- Houses the operator's controls beside a conveyor; 24 a year.
- Datum: middle of the front face.
- Five 22 mm controls in a row, to IEC 60947-5-1: holes of 22.3 mm with a 3.2 mm key recess. Heads are 30 mm across, the emergency stop at one end 40 mm.
- Behind the face each has a contact block 30 wide, 38 high and 45 mm deep, with wires behind it.
- Labels of 36 x 12 mm sit 30 mm above each control's centre.
- Rear: a fixed 4 mm plate, 266 x 97 mm, with lips 24 mm high. M4 threads in the lips, 100 mm either side of the middle and 14 mm from the plate's outer face.
- One M20 cable gland, on the stop's end.
- Splashed daily; the stop gets struck by hand.

The box is a cover that drops over the fixed rear plate, so all the controls come off with it. I fold it from 1.5 mm stainless sheet as an open tray, 270 x 101 x 70 mm. Laser cutting makes the key recesses in the same pass as the holes, and the walls meet at the corners with a gap of 0.3 mm, narrow enough to weld. Where two bends meet, each front corner has a hole about 4 mm across; the weld must fill it too, or splashes get in.

The controls sit 42 mm apart. That leaves 7 mm between the stop's head and the next button, and 12 mm between contact blocks. The 101 mm width has room for the labels above the heads.

In depth, face, contacts and rear plate take 1.5 + 45 + 4 mm, which leaves 19.5 mm for wires. The 20.3 mm gland hole is in the end wall, 34 mm from the nearest contact block, so its nut can be reached. Four 5 mm holes in the long sides meet the M4 threads, and the front stays free of screws.

The width also lets the box drop over the plate, which is 97 mm wide. A box 100 mm wide would be 97 mm inside too, with no clearance; at 101 mm it has 0.5 mm on each side, as at the ends.

CAD program (CadQuery, mm):

```python
"""Station box."""

import cadquery as cq

SIDES = (-1, 1)  # minus and plus side
SKIN = 1.5
PANEL_HOLE = 22.3
GLAND_HOLE = 20.3
PANEL_NOTCH = (3.2, 24.1)
STATION_L = 270
STATION_W = 101  # 0.5 clear of the rear plate on each side
STATION_H = 70
STATION_HOLES, STATION_SCREWS, STATION_SCREW_Z = [(k - 2) * 42 for k in range(5)], 100, 14


def rounded(w, length, z0, z1, r):
    """A block along y with its two upper long edges rounded."""
    return (
        cq.Workplane("XY", origin=(0, 0, z0))
        .rect(w, length)
        .extrude(z1 - z0)
        .edges("|Y and >Z")
        .fillet(r)
    )


def folded(w, length, deep, t):
    """Folded sheet along y: a face on z = 0 and two sides down, the inside radius is t."""
    return rounded(w, length, -deep, 0, 2 * t).cut(rounded(w - 2 * t, length, -deep, -t, t))


def tray(w, h, deep, t):
    """A face on z = 0 with four sides folded down; the walls close to a welder's gap, with a small hole where two bends meet."""
    ends = folded(w, h - 4 * t - 1, deep, t)
    sides = folded(h, w - 4 * t - 1, deep, t).rotate((0, 0, 0), (0, 0, 1), 90)
    base = cq.Workplane("XY", origin=(0, 0, -deep))
    end_walls = (
        base.pushPoints([(s * (w - t) / 2, 0) for s in SIDES])
        .rect(t, h - 2 * t - 0.4)
        .extrude(deep - 3 * t)
    )
    side_walls = (
        base.pushPoints([(0, s * (h - t) / 2) for s in SIDES])
        .rect(w - 2 * t - 0.4, t)
        .extrude(deep - 3 * t)
    )
    return ends.union(sides).union(end_walls).union(side_walls)


def panel_holes(t, *places):
    """Holes for 22 mm controls, each with its key recess."""
    reach = PANEL_NOTCH[1] - PANEL_HOLE / 2
    base = cq.Workplane("XY", origin=(0, 0, -t))
    rounds = base.pushPoints(places).circle(PANEL_HOLE / 2).extrude(2 * t)
    notches = (
        base.pushPoints([(x, y + reach / 2) for x, y in places])
        .rect(PANEL_NOTCH[0], reach)
        .extrude(2 * t)
    )
    return rounds.union(notches)


gland = (
    cq.Workplane("YZ", origin=(STATION_L / 2 - SKIN, 0, 0))
    .center(20, -28)
    .circle(GLAND_HOLE / 2)
    .extrude(SKIN)
)
screws = (
    cq.Workplane("XZ")
    .pushPoints([(k * STATION_SCREWS, STATION_SCREW_Z - STATION_H) for k in SIDES])
    .circle(5 / 2)
    .extrude(STATION_W / 2, both=True)
)

box = (
    tray(STATION_L, STATION_W, STATION_H, SKIN)
    .cut(panel_holes(SKIN, *[(x, 0) for x in STATION_HOLES]))
    .cut(gland)
    .cut(screws)
)

result = box
```
